A touch screen on a laboratory machine sits behind a bezel, and wiped-on alcohol or water must not creep between the two. Design the seal between the glass and the bezel's lip. Take the screen's centre as datum: its front is 188 x 148 mm, and the bezel's window over it is 166 x 121 mm, both centred. When the bezel is screwed down, its bosses stop it with 1.4 mm between glass and lip. The seal must not show in the window or press hard on the glass, and it has to stay in place on the screen while the bezel is fitted. We need 150 a year.

The gap is fixed at 1.4 mm, so the seal has to be soft enough to close it without loading the glass. I use 2 mm closed-cell foam, which the bezel squeezes by 30 %. Closed cells do not soak up what is wiped on. A self-adhesive back holds it on the glass during assembly.

It is a plain frame, cut by laser, because 150 a year does not pay for a cutting die. The opening is 170 x 125 mm, 2 mm back from the window's edge on every side. By hand the foam can easily end up 1 mm out of line: set only 0.5 mm back, 0.5 mm of it would then show, but here it still lies 1 mm out of sight. The land is 5 mm wide all round. That makes the outside 180 x 135 mm and leaves 4 mm to the screen's edge at the sides and 6.5 mm above and below, so it can be stuck down a little out of line and still lie wholly on the glass.

CAD program (OpenSCAD, mm):

```openscad
// Screen gasket. The screen's centre lies at x = 0, y = 240, and the face of its glass at z = 0.

$fn = 96;

SCREEN_S = 240;
SCREEN_WINDOW = [166, 121];
GASKET_T = 2;
GASKET_LAND = 5;
GASKET_BACK = 2;  // from the window's edge, as it is stuck down by hand, up to 1 out of line

module screen_outline(size, more = 0) {
    translate([0, SCREEN_S])
        square([size[0] + 2 * more, size[1] + 2 * more], center = true);
}

module gasket() {
    linear_extrude(height = GASKET_T)
        difference() {
            screen_outline(SCREEN_WINDOW, GASKET_BACK + GASKET_LAND);
            screen_outline(SCREEN_WINDOW, GASKET_BACK);
        }
}

gasket();
```
